Heights are from the housing's joint plane, lengths from the handle's butt.
- The front of a torque wrench's housing, which also closes it.
- Seat: the shell's rim at height 15.5. At 127 along, its opening is 31.2 wide and its outside 35.
- Circuit board: top at 10.2, to be held down. Four 2.2 mm tapping screws come up through it, 11.7 each side at 99.8 and 10.5 each side at 157.5. Their tips reach 15.4.
- Display: visible field 13 x 30, centred 2.3 left at 136.7; glass top at 15.0. A clear lens 15.3 x 32.3 x 1.2 covers it.
- Four lamps, 11.5 right, pitch 7.3 about 136.4, under a clear strip 4 x 29.8 with 2 mm light pipes.
- Six rubber keys, 6 square, pitch 9.25, three across, centred at 109.8, top at 19.2. Their corners are rounded 1, the block's four outer ones 3.2.
- A buzzer must be heard.
- 20,000 a year.

The panel has to be faceplate and nut at once. It is moulded in ABS, 2.5 mm thick, with four posts that reach down to the board. The screws reach about 5 mm into pilot holes of 1.7 to 1.8 mm, clamp the board and pull the panel onto the rim. The holes stop 1.1 mm below the level of the face, so no screw shows. The lower two lie under the sloping edge, which leaves about 0.75 mm over them.

The edge starts with a 0.6 mm upright land and then slopes in. Two ribs underneath keep the panel central in the shell's opening, to within 0.4 mm.

Lens and lamp strip are glued into recesses 1.2 mm deep. The lens recess is 15.5 x 32.5 mm round a 13 x 30 mm window, which leaves a ledge of 1.25 mm for the adhesive. The light pipes pass 2.4 mm holes.

Each key has 0.25 mm of air all round, so it can't bind, and 2.75 mm of panel stays between keys. Three slots, 1 mm wide, let the sound out.

The part in CadQuery (millimetres):

```python
"""Face panel."""

from itertools import accumulate
from math import dist, radians, tan
import cadquery as cq

PLAY = 0.1  # the light pipes' holes give them twice this all round
PANEL_BASE = [(0, 165.7), (5, 165.4), (9.5, 164.5), (12.4, 163), (14.8, 159.8), (15.8, 155), (16.6, 145), (16.9, 130), (16.4, 113), (15.7, 103), (15.2, 99), (14, 97), (11, 96.3), (6, 96.2), (0, 96.2)]
PANEL_FACE = [(0, 163.9), (4.5, 163.6), (8.5, 162.6), (11.5, 161.1), (13.6, 158.4), (14.5, 154), (15.1, 145), (15.4, 130), (15.1, 113), (14.6, 104.5), (14.3, 101.5), (13.2, 100.3), (11, 100), (6, 100), (0, 100)]
FRONT = (15.5, 1.5)
PANEL_T = 2.5
PANEL_LAND = 0.6
PANEL_TOP = FRONT[0] + PANEL_T
SCREWS = [(-11.7, 99.8), (11.7, 99.8), (-10.5, 157.5), (10.5, 157.5)]
POST_D = 4.8
WINDOW, WINDOW_AT, LENS, LENS_T = (13, 30), (-2.3, 136.7), (15.5, 32.5), 1.2
LAMP_X, LAMP_Y, LAMP_PITCH, LAMP_STRIP, LAMP_PIPE = 11.5, 136.4, 7.3, (4.2, 30), 2
LAMPS = [(k - 1.5) * LAMP_PITCH for k in range(4)]
SLOTS, SLOT_W, SLOT_Y = [(-2.5, 3.2), (0, 3.6), (2.5, 3.2)], 1, 157.8  # x, length
KEY = 6
KEY_PITCH = 9.25
KEY_Y = 109.8
KEY_CORNERS = (1, 3.2)
KEY_GAP = 0.25
KEYS = [(i * KEY_PITCH, j * KEY_PITCH / 2) for j in (1, -1) for i in (-1, 0, 1)]
BOARD_Z = 9
BOARD_T = 1.2
BOARD_TOP = BOARD_Z + BOARD_T


def outline(half, z=0, inset=0, spacing=None):
    """A symmetric outline at height z, drawn in by inset all round."""
    whole = lambda p: p + [(-x, y) for x, y in p[-2:0:-1]]
    w, middle, reach = max(half)[0], (half[0][1] + half[-1][1]) / 2, (half[0][1] - half[-1][1]) / 2
    points = [cq.Vector(x * (1 - inset / w), middle + (y - middle) * (1 - inset / reach), z) for x, y in whole(half)]
    guide = whole(spacing or half)
    parameters = [0, *accumulate(map(dist, guide, guide[1:] + guide[:1]))]
    return cq.Wire.assembleEdges([cq.Edge.makeSpline(points, periodic=True, parameters=parameters)])


def turned(profile):
    """A solid of revolution from (radius, place along the axis)."""
    return cq.Workplane("XZ").polyline(profile).close().revolve(360, (0, 0, 0), (0, 1, 0))


def post(d, z0, z1, draft=1):
    """A boss or core pin along z: d across at its tip z1, and wider toward z0."""
    return turned([(0, z0), (d / 2 + abs(z1 - z0) * tan(radians(draft)), z0), (d / 2, z1), (0, z1)])


def key_block(height, grow=0):
    """Six keys; the four outer corners of the block are well rounded."""
    def outer(edge):
        c = edge.Center()
        return abs(c.x) > KEY_PITCH and abs(c.y) > KEY_PITCH / 2

    return (
        cq.Workplane("XY")
        .pushPoints(KEYS)
        .rect(KEY + 2 * grow, KEY + 2 * grow)
        .extrude(height)
        .edges("|Z")
        .filter(lambda e: not outer(e))
        .fillet(KEY_CORNERS[0] + grow)
        .edges("|Z")
        .filter(outer)
        .fillet(KEY_CORNERS[1] + grow)
    )


under = FRONT[0]
panel = cq.Workplane(
    obj=cq.Solid.makeLoft(
        [outline(PANEL_BASE, under), outline(PANEL_BASE, under + PANEL_LAND, 0.02), outline(PANEL_FACE, PANEL_TOP, spacing=PANEL_BASE)],
        True,
    )
)

boss = post(POST_D - 0.2, under, BOARD_TOP)
pilot = turned([(0, BOARD_TOP), (0.9, BOARD_TOP), (0.85, under), (0.25, PANEL_TOP - 1.1), (0, PANEL_TOP - 1.1)])
for x, y in SCREWS:
    panel = panel.union(boss.translate((x, y, 0)))
for x, y in SCREWS:
    panel = panel.cut(pilot.translate((x, y, 0)))

# ribs that centre it in the shell
ribs = (
    cq.Workplane("XY", origin=(0, 0, under))
    .pushPoints([(side * 14.6, 127) for side in (-1, 1)])
    .slot2D(12, 1.2, 90)
    .extrude(-1.5)
)
panel = panel.union(ribs)

top = cq.Workplane("XY", origin=(0, 0, PANEL_TOP))
panel = (
    panel
    .cut(top.moveTo(*WINDOW_AT).rect(*LENS).extrude(-LENS_T).edges("|Z").fillet(0.8))
    .cut(top.moveTo(LAMP_X, LAMP_Y).slot2D(*LAMP_STRIP[::-1], 90).extrude(-LENS_T))
    .cut(top.moveTo(*WINDOW_AT).rect(*WINDOW).extrude(-PANEL_T).edges("|Z").fillet(0.8))
    .cut(top.pushPoints([(LAMP_X, LAMP_Y + y) for y in LAMPS]).circle(LAMP_PIPE / 2 + 2 * PLAY).extrude(-PANEL_T))
)
for x, length in SLOTS:
    panel = panel.cut(top.moveTo(x, SLOT_Y).slot2D(length, SLOT_W, 90).extrude(-PANEL_T))
panel = panel.cut(key_block(PANEL_T, KEY_GAP).translate((0, KEY_Y, under)))

result = panel
```
